- Job: holds the mainspring of a clockwork figure and passes its torque to two gears. 60 a year.
- Spring: 12 mm wide, 0.3 thick, 1250 long, on an 8 mm core. Its outer end, narrowed to 6.8 mm, must hook to this part.
- Turns on a 4.95 mm steel journal. Datum: inner face of the motor plate at that end; stay 0.15 mm clear of it.
- Drives an 18-tooth pinion at four times its own speed, 22.5 mm away, and a 36-tooth gear 27.05 mm away. Both are module 0.5, 20°. The gear lies 0.95 to 2.95 mm from the datum, the pinion 0.65 to 3.65.
- A separate lid closes the far end and takes 1.2 mm of depth.
- Room: 21 mm radius about the axis.
- Load: up to 600 N mm when someone overwinds a blocked train. Speed 1.5 rev/min, greased.

The spring sets the bore. Edge-on it covers 1250 × 0.3 = 375 mm². In a 32 mm bore round the 8 mm core there are 754 mm², so it fills half, which gives the most turns. The depth leaves 12.4 mm for the 12 mm strip once the lid is in.

A ratio of four on 18 teeth means 72. They are hobbed on the rim of the floor, so cup and great wheel are one piece of brass with no joint to slip. At 37 mm over the tips the wheel clears the room. Overwound, a tooth carries 600/18 = 33 N, about 80 MPa at its root over the 2 mm width.

The wall is 1 mm. A milled slit, 8 × 1 mm, lets the spring's narrowed end through to be folded back outside, which needs no rivet. An 8 mm boss lengthens the bearing in the floor from 1.2 to 2 mm and is the only face that can rub on the plate.

The part in build123d (millimetres):

```python
"""Barrel. A cup with the great wheel round its floor, and a slit for the spring's outer hook.

z counts from the open end, which takes the lid; the inner face of the motor plate, the brief's datum, is at z = 15.75.
"""

import math
from build123d import *

def sin(angle):
    return math.sin(math.radians(angle))


def cos(angle):
    return math.cos(math.radians(angle))


def tan(angle):
    return math.tan(math.radians(angle))


def polar(radius, angle, centre=(0, 0)):
    return centre[0] + radius * cos(angle), centre[1] + radius * sin(angle)


MODULE = 0.5
PRESSURE_ANGLE = 20
BACKLASH = 0.05
BARREL_TEETH = 72
WHEEL_T = 2
BARREL_BORE = 32
BARREL_WALL = 1
BARREL_ROOM = 12.4
BARREL_FLOOR = 1.2
BARREL_BOSS = 0.8
BARREL_L = BARREL_ROOM + 2 * BARREL_FLOOR
MAINSPRING_T = 0.3
SLIT_W = 1
BARREL_SLIT = (3, 11)
SLIT_SHIFT = SLIT_W / 2 - MAINSPRING_T - 0.02  # the spring's outer hook lies against one side of the slit
JOURNAL_D = 5
CORE_D = 8


def turned(profile):
    """A piece turned about z, from its half section of (radius, z)."""
    with BuildPart() as part:
        with BuildSketch(Plane.XZ):
            Polygon(*profile, align=None)
        revolve(axis=Axis.Z)
    return part.part


def tip_radius(teeth, shift=0, helix=0):
    return MODULE * (teeth / cos(helix) / 2 + 1 + shift)


def gear_sketch(teeth, shift=0, helix=0):
    """Involute teeth, the first one on +x."""
    pitch, pressure = MODULE * teeth / cos(helix) / 2, math.atan(tan(PRESSURE_ANGLE) / cos(helix))
    base, tip = pitch * math.cos(pressure), tip_radius(teeth, shift, helix)
    root = tip - 2.25 * MODULE
    half = (math.pi / 2 + 2 * shift * tan(PRESSURE_ANGLE)) / teeth - BACKLASH / 2 / pitch + math.tan(pressure) - pressure
    start, edges = max(base, root), []
    flank = [(r, math.degrees(half - math.tan(math.acos(base / r)) + math.acos(base / r))) for r in (start, (start + tip) / 2, tip)]
    for k in range(teeth):
        turn = 360 * k / teeth
        up, down = ([polar(r, turn + side * a) for r, a in flank[::-side]] for side in (-1, 1))
        feet = polar(root, turn - flank[0][1]), polar(root, turn + flank[0][1])
        edges += [Edge.make_three_point_arc(*arc) for arc in (up, (up[-1], polar(tip, turn), down[0]), down, (feet[1], polar(root, turn + 180 / teeth), polar(root, turn + 360 / teeth - flank[0][1])))]
        if start > root:
            edges += [Edge.make_line(feet[0], up[0]), Edge.make_line(down[-1], feet[1])]
    return Face(Wire(edges))


BARREL_BLANK = [(JOURNAL_D / 2, BARREL_L - BARREL_FLOOR), (BARREL_BORE / 2, BARREL_L - BARREL_FLOOR), (BARREL_BORE / 2, 0.3), (BARREL_BORE / 2 + 0.3, 0), (BARREL_BORE / 2 + BARREL_WALL, 0),
                (BARREL_BORE / 2 + BARREL_WALL, BARREL_L), (CORE_D / 2, BARREL_L), (CORE_D / 2, BARREL_L + BARREL_BOSS), (JOURNAL_D / 2, BARREL_L + BARREL_BOSS)]

with BuildPart() as barrel:
    with BuildSketch(Plane.XY.offset(BARREL_L - WHEEL_T)):
        add(gear_sketch(BARREL_TEETH))
        Circle((BARREL_BORE + BARREL_WALL) / 2, mode=Mode.SUBTRACT)
    extrude(amount=WHEEL_T)
    add(turned(BARREL_BLANK))
    with BuildSketch(Plane.YZ.offset(BARREL_BORE / 2 - 1)):
        with Locations((SLIT_SHIFT, sum(BARREL_SLIT) / 2)):
            SlotOverall(BARREL_SLIT[1] - BARREL_SLIT[0], SLIT_W, rotation=90)
    extrude(amount=BARREL_WALL + 2, mode=Mode.SUBTRACT)

result = barrel.part
```
